At the bottom of a 22 mm upright post, this piece lets a cutting torch lean 20 degrees forward or back and holds it there by hand tightening. Taking the point where the post's axis crosses the level tilt axis as datum, the post ends 12 mm above it and has a 3 mm cross hole at 20, while the torch's 16 mm spigot enters from one side and reaches from -14 to +19 along the tilt axis, with a 5 mm slotted spring pin, 5.4 to 5.6 mm across where no hole holds it shut, standing down from it at -6 to a radius of about 15. The torch weighs 8 N and hangs 68 mm ahead of the tilt axis, the post's guide comes down to 28 mm above the datum, heat and spatter are near, and 3,000 are wanted yearly.

Two bores at right angles, a boss and a slot make a small compact shape that suits die-casting in A380. Cores leave both bores slightly small, and they are then machined to 16 and 22 mm.

The tilt barrel is 28 mm in diameter, giving 6 mm of wall round the spigot. The post's socket is 16 mm deep in a 27 mm column, and 4 mm of metal separates the two bores. The column's top, at 28 mm, meets the guide and so ends the upward stroke.

A slot 5.8 mm wide and 14.8 mm long in the barrel's underside lets the 5 mm pin swing 20 degrees each way. It also keeps the spigot from pulling out. The spring pin's free end opens to as much as 5.6 mm, 0.4 mm more than a slot of 5.2 mm, in which it would bind; 5.8 mm leaves it at least 0.2 mm of play. At 20 degrees the opened pin takes up 28 x sin(20 + 11.5) = 14.6 mm of length at the barrel's skin, and 0.2 mm more keeps the slot's round ends off the leaning pin's sides.

The torch's moment is 8 x 0.068 = 0.54 N m. An M5 screw in a front boss must press with about 225 N at a friction of 0.15, which a wing screw gives by hand.

The model, in CadQuery:

```python
"""Post foot."""

from math import asin, radians, sin
import cadquery as cq

LEAD_IN = 0.4
PIN_D = 3
SWING_PIN_FREE_D = 5.6  # the 5 mm spring pin's free end at its widest
STOP_SLOT_W = 5.8
POST_D = 22
POST_BOTTOM = 112
KNUCKLE_Z = 100
KNUCKLE_D = 28
TILT_D = 16
FOOT_IN = -14
FOOT_OUT = 20
FOOT_TOP = 28
FOOT_PIN_Z = 20
FOOT_WING_X = 4
TILT_PIN_X = -6
TILT = 20

TILT_SLOT_L = KNUCKLE_D * sin(radians(TILT) + asin(SWING_PIN_FREE_D / KNUCKLE_D)) + STOP_SLOT_W - SWING_PIN_FREE_D  # the play keeps the round ends off the leaning pin's sides

knuckle = cq.Workplane("YZ", origin=(FOOT_IN, 0, 0)).circle(KNUCKLE_D / 2).extrude(FOOT_OUT - FOOT_IN)
socket = cq.Workplane("XY").circle(27 / 2).extrude(FOOT_TOP)
wing = cq.Workplane("XZ", origin=(FOOT_WING_X, -9, 0)).circle(12 / 2).extrude(8, taper=3)
foot = knuckle.union(socket).union(wing)

foot = foot.faces("<X").workplane(origin=(0, 0, 0)).hole(TILT_D)
foot = foot.faces("<X").edges(cq.selectors.RadiusNthSelector(0)).chamfer(LEAD_IN)
foot = foot.faces(">Z").workplane(origin=(0, 0, 0)).hole(POST_D, FOOT_TOP - (POST_BOTTOM - KNUCKLE_Z))
foot = foot.faces(">Z").edges(cq.selectors.RadiusNthSelector(0)).chamfer(LEAD_IN)

cross_pin = cq.Workplane("XZ", origin=(0, 27 / 2, FOOT_PIN_Z)).circle(PIN_D / 2).extrude(27)
wing_bore = cq.Workplane("XZ", origin=(FOOT_WING_X, -17, 0)).circle(5 / 2).extrude(-11)
tilt_slot = cq.Workplane("XY", origin=(TILT_PIN_X, 0, 0)).slot2D(TILT_SLOT_L, STOP_SLOT_W, 90).extrude(-KNUCKLE_D)

result = foot.cut(cross_pin).cut(wing_bore).cut(tilt_slot)
```
